Design the bay for a 300 g battery in the side of a surveying instrument. The pack covers y -40 to 34 and z 127 to 253, with the corner at y -40, z 127 rounded by 12 mm, the others by 4 and the edges of its inner face chamfered by 1, and lies between x 61 and 85 (x outward from the standing axis, y backward, z up from the tripod face). Its contact block, 12 x 22, comes through at y 24.5, z 238. A shaft ends at x 58.5 behind the pack. The outer cover offers screw bosses ending at x 78.1, at (y, z) (-8, 277), (25, 277), (-14, 107.5) and (10, 106.5). A foam sheet on the inner side has its face at x 73.6. The door hinges on 2 mm pins at x 84.2, z 122.6, in forks centred on y -24 and 18, 4 mm wide inside. Above the pack a 3 mm latch plate slides 2.5 mm along y from x 76.5, guided at (-33, 263) and (-7, 263), against a 5 mm spring. The door's catch screw is driven from the inner side at (-20, 263); its 4.2 mm head hooks behind the latch plate, between x 74.6 and 76.4. 1,500 a year.

Between pack and shaft there are 2.5 mm, so the floor is 2 mm thick and clears the shaft by 0.5. The walls, a little over 2 mm, taper with the mould and leave the pack 0.25 mm at the floor and 0.4 at the mouth. The roof is 1.3 mm higher, so that the pack can tip as it is drawn out. The 12 mm corner is repeated, and the pack goes in one way only.

Everything round the bay is moulded on, in PC-ABS. A flange round the mouth backs the foam. Tabs with 1.6 mm raised ears reach the cover's four bosses. Two 3.4 mm lugs carry the hinge pins in tight 1.98 mm holes. Two posts 3.2 mm high guide the 3 mm latch, and a small wall holds its spring. A shelf supports the middle of the pack beyond the flange. The corners along the floor and behind the flange are rounded.

The part in CadQuery (millimetres):

```python
"""Battery tray."""

import math
import cadquery as cq

SEAM = 0.3
GASKET = 1.2
CLEAR = {2: 2.4, 2.2: 2.6, 2.5: 2.9, 2.9: 3.4, 3: 3.4, 4: 4.5}  # clearance holes
PILOT = {2.2: 1.7, 2.9: 2.3}  # for thread-forming screws
SIDE, FRONT = "YZ", "XZ"
Z = cq.Vector(0, 0, 1)


def tan(angle):
    return math.tan(math.radians(angle))


def box_corners(u0, u1, v0, v1):
    return [(u0, v0, 0), (u1, v0, 0), (u1, v1, 0), (u0, v1, 0)]


def outline(corners, plane, height, inset=0):
    """A closed wire through corners (u, v, radius) that run anticlockwise, moved inward by inset."""
    points, turns = [cq.Vector(u, v, 0) for u, v, _ in corners], []
    for k, point in enumerate(points):
        come = (point - points[k - 1]).normalized()
        go = (points[(k + 1) % len(points)] - point).normalized()
        bend = math.atan2(come.cross(go).z, come.dot(go))
        inward = Z.cross(come + go).normalized()
        corner = point + inward * (inset / math.cos(bend / 2))
        radius = corners[k][2] and max(corners[k][2] - math.copysign(1, bend) * inset, 0.3)
        reach = radius * abs(math.tan(bend / 2))
        crown = corner + inward * math.copysign(radius / math.cos(bend / 2) - radius, bend)
        turns.append((corner - come * reach, crown if radius else None, corner + go * reach))
    first = turns[0][0]
    wire = cq.Workplane(plane).workplane(offset=height).moveTo(first.x, first.y)
    for k, (start, crown, end) in enumerate(turns):
        if crown is not None:
            wire = wire.threePointArc((crown.x, crown.y), (end.x, end.y))
        if k + 1 < len(turns):
            following = turns[k + 1][0]
            if (following - end).Length > 1e-6:
                wire = wire.lineTo(following.x, following.y)
    return wire.close()


def slab(corners, plane, start, end, inset=0):
    """Extrudes an outline between two heights."""
    return outline(corners, plane, start, inset).extrude(end - start)


def drafted(corners, plane, start, end, angle, inset=0):
    """Lofts an outline that narrows by angle from start to end."""
    wires = [
        outline(corners, plane, start, inset).val(),
        outline(corners, plane, end, inset + abs(end - start) * tan(angle)).val(),
    ]
    return cq.Workplane(obj=cq.Solid.makeLoft(wires, True))


def rounds(d, start, end, spots, angle=0):
    """Rounds along x that narrow by angle from start to end: bosses, or holes when cut."""
    return (
        cq.Workplane(SIDE, origin=(start, 0, 0))
        .pushPoints(spots)
        .circle(d / 2)
        .extrude(end - start, taper=angle)
    )


YOKE_X = 72.4  # the housing's side face, on which the foam sheet lies
TRAY_X, TRAY_T, TRAY_EAR = 76.5, 2, 1.6
TRAY_SCREWS = [(-8, 277), (25, 277), (-14, 107.5), (10, 106.5)]
BATTERY = [(-40, 127, 12), (34, 127, 4), (34, 253, 4), (-40, 253, 4)]  # the large corner lets it in one way only
BATTERY_X = (61, 85)
HINGE, HINGE_PIN = (84.2, 122.6), 2
TRAY_LUGS = (-24, 18)
CATCH_AT = (-20, 263)
LATCH_GUIDES = [(-33, CATCH_AT[1]), (-7, CATCH_AT[1])]
LATCH_T, LATCH_END, SPRING_SEAT = 3, 1, 13
GUIDE_X = TRAY_X + LATCH_T + 0.2
SPRING_D = 5
TRAY_SEAT = TRAY_X + TRAY_EAR - TRAY_T
CONTACTS_AT = (24.5, 238)
CONTACTS = (12, 22)
BATTERY_Z = (BATTERY[0][1] + BATTERY[2][1]) / 2
BATTERY_BAY = [(u, v + 1.3 if v > BATTERY_Z else v, r) for u, v, r in BATTERY]  # its roof is higher, so that the pack can tip as it is drawn
BAY_ROUND = 1  # at its flange, and along its floor within the pack's chamfer

floor, under, z = BATTERY_X[0], TRAY_X - TRAY_T, CATCH_AT[1]
seat = YOKE_X + GASKET

piece = (
    drafted(BATTERY_BAY, SIDE, TRAY_X, floor - TRAY_T, 0.7, -2.6)
    .faces("<X")
    .edges()
    .fillet(BAY_ROUND + TRAY_T)
)
piece = piece.union(slab(BATTERY, SIDE, seat, TRAY_X, -6.6))  # the gasket's seat
# the corner between the bay's wall and the seat
piece = piece.edges(
    cq.selectors.BoxSelector((seat - 0.2, -43.5, 123), (seat + 0.2, 37.5, 258), boundingbox=True)
).fillet(BAY_ROUND)

piece = piece.union(
    slab([(-20, 102.6, 3), (16, 101.6, 3), (26, 126, 0), (-30, 126, 0)], SIDE, under, TRAY_X)
)
piece = piece.union(
    slab(
        [
            (-40, 254, 0), (32, 254, 0), (30, 281.5, 3), (20, 281.5, 3), (17, 277.5, 3),
            (3, 277.5, 3), (0, 281.5, 3), (-13, 281.5, 3), (-18, 271, 3), (-40, 271, 3),
        ],
        SIDE, under, TRAY_X,
    )
)
piece = piece.union(rounds(8.2, TRAY_X, TRAY_X + TRAY_EAR, TRAY_SCREWS, 3))

for v in TRAY_LUGS:
    lug = drafted(box_corners(v - 1.7, v + 1.7, HINGE[1] - 3, 126), SIDE, TRAY_X, HINGE[0] + 3, 0.6)
    profile = [
        (70, HINGE[1] - 2.7, 0),
        (HINGE[0] + 2.4, HINGE[1] - 2.4, 2.3),
        (HINGE[0] + 2.4, HINGE[1] + 2.4, 2),
        (70, 127.5, 0),
    ]
    piece = piece.union(lug.intersect(slab(profile, FRONT, -v - 3, -v + 3)))

# a shelf under the middle of the pack
piece = piece.union(drafted(box_corners(-17, 11, 124.4, 127.5), SIDE, TRAY_X, BATTERY_X[1] - 0.5, 0.6))

bay = drafted(BATTERY_BAY, SIDE, 90, floor, 0.6, -0.55).faces("<X").edges().fillet(BAY_ROUND)
piece = piece.cut(bay)

piece = piece.union(rounds(5, TRAY_X, GUIDE_X, LATCH_GUIDES))
piece = piece.union(slab(box_corners(SPRING_SEAT, SPRING_SEAT + 2, z - 4, z + 4), SIDE, TRAY_X, TRAY_X + 3))
piece = piece.cut(
    slab(
        box_corners(LATCH_END - 0.5, SPRING_SEAT, z - SPRING_D / 2 - SEAM, z + SPRING_D / 2 + SEAM),
        SIDE, 70, TRAY_X,
    )
)
piece = piece.cut(rounds(6.4, 70, 78, [CATCH_AT]))
piece = piece.cut(rounds(PILOT[2.2], 70, 82, LATCH_GUIDES))
piece = piece.cut(rounds(5.8, 70, TRAY_SEAT, TRAY_SCREWS))
piece = piece.cut(rounds(CLEAR[2.9], 70, 80, TRAY_SCREWS))
piece = piece.cut(
    cq.Workplane(SIDE, origin=(55, 0, 0)).moveTo(*CONTACTS_AT).rect(*CONTACTS).extrude(62 - 55)
)
piece = piece.cut(
    cq.Workplane(FRONT).moveTo(*HINGE).circle((HINGE_PIN - 0.02) / 2).extrude(40, both=True)
)

result = piece
```
